An air pump in a laboratory instrument breathes through a jar of silica gel that stands on the instrument's deck. The user unscrews the jar to dry the gel. What we lack is the piece between jar and deck.

Take the deck's top as zero. The deck is 1.5 mm steel with a 12.3 mm hole, and there is free room below it. The jar is plastic, 67 mm across, with an M16 x 1.5 neck 7 mm long pointing down and a 4 mm passage. Its lid ends up about 130 mm above the deck, where it may be knocked sideways with 10 N. Below the deck, a push-in fitting with an M6 thread, 6 mm long, and a face seal leads to the pump's 3 mm tube.

Only dry air at slight suction passes through. Quantity: 300 a year.

Jar, deck and tube fitting lie on one axis, so this is a single turned piece with a thread for each.

The body is 40 mm across and 16 mm high. The width is for the knock: 10 N at 130 mm gives 1,300 N mm, and over the 20 mm from axis to edge that pulls the stem with 65 N. The stem's weakest ring, 10.4 mm outside and 5 mm inside, has 65 mm², so it sees about 1 MPa.

The jar's thread is 8 mm deep, 1 mm more than the neck, so the jar seats on the flat top. Below the deck a stem with M12 x 1, 12 mm long, passes the sheet and a 6 mm nut and still shows 4.5 mm. Its end is tapped M6, 8 mm deep, with a flat face for the fitting's seal. A 4 mm bore joins both ends.

Acetal turns cleanly from rod and is kind to a plastic neck that is screwed in and out.

The part in build123d (millimetres):

```python
"""Jar socket. Takes the desiccant jar's M16 neck; dry air leaves below."""

import math
from build123d import *

Z = Vector(0, 0, 1)
CUT = Mode.SUBTRACT
UPRIGHT = (Align.CENTER, Align.CENTER, Align.MIN)
PITCH = {2.5: 0.45, 3: 0.5, 4: 0.7, 5: 0.8, 6: 1, 8: 1.25, 12: 1.75, 16: 2}
PORT_THREAD = 6
PORT_TAPPED = 8
JAR_SOCKET_H = 16
SOCKET_D, SOCKET_STEM, SOCKET_RELIEF, SOCKET_BORE = 40, (12, 1, 12), (10.4, 2), 4  # the stem's thread, pitch and length
JAR_NECK, JAR_NECK_PITCH, JAR_NECK_TAPPED, JAR_NECK_ROOM = 16, 1.5, 8, 11


def holes(d, points, way, depth, mode=CUT):
    """Round holes from each point along a way; with Mode.ADD, round bosses."""
    with Locations(*[Plane(p, z_dir=way).location for p in points]):
        Cylinder(d / 2, depth, align=UPRIGHT, mode=mode)


def tapped(d, points, way, depth):
    """Blind threads, with the tap drill's hole running on below them."""
    holes(d, points, way, depth)
    holes(d - PITCH[d], points, way, depth + 3 * PITCH[d])


def rounded_path(points):
    """Lines through (u, v) or (u, v, radius), with an arc at each corner that has a radius."""
    spots = [Vector(p[0], p[1]) for p in points]
    edges, last = [], spots[0]
    for before, here, after, point in zip(spots, spots[1:], spots[2:], points[1:]):
        radius = point[2] if len(point) > 2 else 0
        a, b = (before - here).normalized(), (after - here).normalized()
        half = math.acos(max(-1, min(1, a.dot(b)))) / 2
        start, end = (here + way * (radius / math.tan(half)) for way in (a, b))
        if (start - last).length > 1e-6:
            edges.append(Edge.make_line(last, start))
        if radius:
            edges.append(Edge.make_three_point_arc(start, here + (a + b).normalized() * (radius / math.sin(half) - radius), end))
        last = end
    return edges + ([Edge.make_line(last, spots[-1])] if (spots[-1] - last).length > 1e-6 else [])


def outline(*points):
    """A closed sketch through corners (u, v) or (u, v, radius)."""
    middle = ((points[0][0] + points[-1][0]) / 2, (points[0][1] + points[-1][1]) / 2)
    return Face(Wire(rounded_path([middle, *points, middle]))).clean()


def turned(*profile, mode=Mode.ADD):
    """Revolves a half section (radius, z) about Z."""
    revolve(Plane.XZ * outline(*profile), Axis.Z, mode=mode)


(stem, pitch, length), (root, relief), r = SOCKET_STEM, SOCKET_RELIEF, SOCKET_D / 2
with BuildPart() as piece:
    turned((0, -length), (root / 2, -length), (stem / 2, 0.8 - length), (stem / 2, -relief), (root / 2, -relief), (root / 2, 0), (r, 0), (r, JAR_SOCKET_H - 1), (r - 1, JAR_SOCKET_H), (0, JAR_SOCKET_H))
    holes(JAR_NECK, [(0, 0, JAR_SOCKET_H)], -Z, JAR_NECK_TAPPED)
    holes(JAR_NECK - JAR_NECK_PITCH, [(0, 0, JAR_SOCKET_H)], -Z, JAR_NECK_ROOM)
    holes(SOCKET_BORE, [(0, 0, -length)], Z, length + JAR_SOCKET_H)
    tapped(PORT_THREAD, [(0, 0, -length)], Z, PORT_TAPPED)

result = piece.part
```
